Our wet bench is built as five modules that are bolted together on site. Please design the upright that stands at each joint.

Its foot is the datum. It stands on a base cross 40 mm wide, and a top cross of the same width lies 1850 mm above. The post's outer face is flush with both crosses and touches the next module's post. Two M10 × 20 bolts clamp each pair of posts, on the centre line, 150 and 1760 mm up. Heads are 16 mm across, nuts 18.5 mm, and 8.4 mm high. Both must be put in and tightened from the module's inner side, with a socket up to 24 mm across. Only in the dryer module's two front posts are the nuts welded in beforehand, as sheet steel then covers the inner side.

Steel frame rails are welded to the other faces. One design must serve left and right ends. A filled module puts up to 2.5 kN straight down on one post. Expect some acid fumes. 192 a year.

A 20 mm bolt with an 8.4 mm nut cannot span two whole posts, so it has to clamp just their touching walls. That calls for a hollow post: 40 × 40 mm box tube with 3 mm walls, as wide as the crosses. The two walls and the nut take 14.4 mm of the bolt.

The outer wall has 11 mm holes at 150 and 1760 mm. Opposite each, the inner wall has a 25 mm hole, through which bolt, nut and the 24 mm socket pass. Turned half round about its length, the same post fits the other end of a module.

S235 welds readily to the rails, and powder coating keeps the fumes off its outside. The coating hardly reaches the inside, though, and fumes get in by the 25 mm holes. Left bare, the 3 mm walls would rust from within, so after coating the inside is sprayed with cavity wax, and each 25 mm hole that is still open takes a polyethylene plug once the bolts are tight. In the dryer's two front posts the sheet covers these holes but for a strip 4.5 mm wide: there the strip is filled with sealant first, which would not stick to waxed steel, and the wax then goes in through the welded nuts, by a thin hose, before the bolts. The tube is sawn to 1850 mm and drilled, with no other shaping.

The weakest section is at a pair of holes: 431 − 3 × (11 + 25) = 323 mm², so 2500 / 323 gives 8 MPa.

The model, in FreeCAD, is of the steel tube alone:

```python
"""Joint post. The tie bolts bear on the wall toward +x; key and socket pass through the other."""

import FreeCAD as App
import Part
from FreeCAD import Vector

X = Vector(1, 0, 0)
CLEAR = {4: 4.5, 5: 5.5, 6: 6.6, 8: 9, 10: 11}  # ISO 273 medium
BASE_Z = 100
ROOF_Z = 2100
SKIN = 10
TUBE, TUBE_WALL, TUBE_R, RAIL_H, BEAM_H = 40, 3, 4, 60, 80
FLOOR_Z = BASE_Z + BEAM_H
CEILING_Z = ROOF_Z - SKIN - RAIL_H
TIE_BOLT_Z, TIE_ACCESS_D = (330, 1940), 25


def drill(shape, places, way, d, depth):
    return shape.cut([Part.makeCylinder(d / 2, depth, at, way) for at in places])


def rounded_bar(w, h, r, length):
    """Bar along z from 0, with its long edges rounded."""
    bar = Part.makeBox(w, h, length, Vector(-w / 2, -h / 2, 0))
    return bar.makeFillet(r, [e for e in bar.Edges if e.BoundBox.ZLength > length / 2])


def box_tube(length, h=TUBE, w=TUBE):
    """Box tube along z from 0."""
    outer = rounded_bar(w, h, TUBE_R, length)
    inner = rounded_bar(w - 2 * TUBE_WALL, h - 2 * TUBE_WALL, TUBE_R - TUBE_WALL, length)
    return outer.cut(inner)


def make_post():
    return box_tube(CEILING_Z - FLOOR_Z)


# After coating the inside is waxed; access holes still open are plugged once the bolts are tight
post = make_post()
for way, d in ((X, CLEAR[10]), (-X, TIE_ACCESS_D)):
    post = drill(post, [Vector(0, 0, z - FLOOR_Z) for z in TIE_BOLT_Z], way, d, TUBE)

result = post
Part.show(result)
```
